This is the rotor of a parking brake, which holds a lifting arm's elbow when the air is off. It turns under a hub 160 mm across with eight M6 threads on a 140 mm circle, round a spindle of 60 mm. A floating caliper presses it between pads up to 30 mm across, centred 113 mm from the axis, with 1,850 N, and must hold 145 N m. The pads open to 7.5 mm, and the caliper's back leaves room to a radius of 139 mm. A fixed stop lies 2 mm under the disc from a radius of 60 mm outward. A steel dog, which ends the swing, has to be welded to the underside. Indoors, dusty, parked many times a day; 120 a year.

Since it holds and hardly ever slows anything, heat doesn't matter, and plain S235 will do; it also takes the dog's weld. The disc is laser-cut from 6 mm plate, which leaves 1.5 mm of air between the open pads. The caliper floats, so the faces needn't be machined.

The pads sweep from 98 to 128 mm, and an outside diameter of 260 mm leaves 2 mm beyond them. The 80 mm bore clears the spindle by 10 mm all round.

The fixed stop decides how it is screwed on. The screws pass over it with only 2 mm to spare, and an ordinary head would strike it. The eight holes are therefore countersunk from below to 13.6 mm, which leaves the heads flush. They end at a radius of 77 mm, well inside the pads' track. The surface is blackened, as paint would come off on the pads.

The model, in CadQuery:

```python
"""Elbow disc."""

import cadquery as cq

CLEAR = {4: 4.5, 5: 5.5, 6: 6.6, 8: 9, 10: 11, 12: 13.5}
SINK_M6 = 13.6
DISC_T = 6
ELBOW_DISC, ELBOW_DISC_BORE, DISC_PCD = 260, 80, 140

disc = (
    cq.Workplane("XY")
    .circle(ELBOW_DISC / 2)
    .circle(ELBOW_DISC_BORE / 2)
    .extrude(DISC_T)
    .faces("<Z")
    .workplane(origin=(0, 0, 0))
    .polarArray(DISC_PCD / 2, 22.5, 360, 8)
    .cskHole(CLEAR[6], SINK_M6, 90)
)

result = disc
```
